A sack gripper's body is a sheet-metal U, open at the front and the back. This part closes one open end, keeps hands out of the linkage and supports the ends of two ribs under the top.

Measured from the middle of the top's underside, and seen from outside:
- The walls are 416 mm apart inside, and run into the top with an 8 mm radius.
- The ribs stand 76 mm to each side and are 36 mm deep where they arrive. Each brings about 0.5 kN downward.
- A curved lever on the jaw, 8 mm thick, comes out through this face from below, 104 to 112 mm left of the middle. A finger beside it needs 25 mm.
- With the jaw fully open, the lever's tip, rounded to a 16 mm radius, has its centre 35 mm outside this face and 58 mm below the top. A bush on the tip reaches to 74 mm left of the middle and stays 25 mm off the face. If a link comes off, this face has to catch them.
- The jaw itself passes 170 mm below the top.

The joints are permanent. Mass counts, as the gripper hangs on a 4 m arm. 600 are needed a year.

This is a cover that also works as a shear plate, so thin flat sheet is enough: 2 mm S235, laser-cut, and light.

It is 415 mm wide, which leaves 0.5 mm at each wall for fitting and welding. The two upper corners have a radius of 9 mm, to pass the 8 mm bends of the body. At 126 mm high it covers the ribs' ends with room to spare and stays 44 mm clear of the jaw.

The lever gets a slot that is open at the bottom, since it swings in from below. The slot runs from 79 to 150 mm left of the middle. That leaves 25 mm on one side of the lever and 38 mm on the other, so a finger is not pinched. Its upper corners are rounded to 8 mm. So are the two at its mouth, where hands would otherwise meet square ones.

The slot is 90 mm high, which keeps its upper edge 25 mm from the tip of the open lever, and leaves a band of 36 mm above it. If a link comes off, the tip strikes the lower edge of this band, with the bush still 4 mm off the face. No sum shows yet that 2 mm sheet holds there. Before the gripper is used, let a full sack force open a jaw whose links are off, and see that the edge catches it. This band is welded to the body's top along its edge, and carries the rib's load past the slot to the wall.

The sheet alone does not keep hands out of the linkage. One still fits through the slot, 71 by 90 mm, and under the lower edge, where 44 mm or more stays open. The designer of the gripper's air controls is therefore asked for a second held valve on the handle, for the operator's free hand. It sits at least 260 mm from the button that works the jaws, so that one hand cannot span both. Let go, it shuts both air lines to the jaws' cylinder, so that the jaws move only while both hands are on the controls. The gripper is not to be used without it. It guards the operator alone; anyone else must keep clear of the jaws.

The model, in OpenSCAD:

```openscad
// Apron, seen from outside.
//
// The origin is the middle of the lower edge, 126 mm below the top's underside; y points up and z outward.

$fn = 96;

HOUSING_W = 424;
HOUSING_T = 4;
HOUSING_BEND = 8;
SHEET_CORNER = 8;  // on corners that hands and sacks meet
APRON_H = 126;
APRON_T = 2;
APRON_GAP = 0.5;
APRON_SLOT = [-150, -79, 90];  // the slot: from, to, high; a finger has at least 25 mm on each side of the lever

eps = 0.01;

left = APRON_SLOT[0];
right = APRON_SLOT[1];
high = APRON_SLOT[2];

function arc(x, y, r, from, to, n = $fn / 4) =
    [for (i = [0:n]) let (a = from + (to - from) * i / n) [x + r * cos(a), y + r * sin(a)]];

module sheet() {
    w = HOUSING_W - 2 * (HOUSING_T + APRON_GAP);
    r = HOUSING_BEND + 1;
    hull() {
        translate([-w / 2, 0])
            square([w, APRON_H - r]);
        for (x = [-1, 1])
            translate([x * (w / 2 - r), APRON_H - r])
                circle(r);
    }
}

// the stop lever swings through
module slot() {
    r = SHEET_CORNER;
    polygon(concat(
        [[left - r, -eps]],
        arc(left - r, r, r, -90, 0),  // the slot's mouth
        arc(left + r, high - r, r, 180, 90),
        arc(right - r, high - r, r, 90, 0),
        arc(right + r, r, r, 180, 270),  // the slot's mouth
        [[right + r, -eps]]
    ));
}

module apron() {
    linear_extrude(APRON_T)
        difference() {
            sheet();
            slot();
        }
}

apron();
```
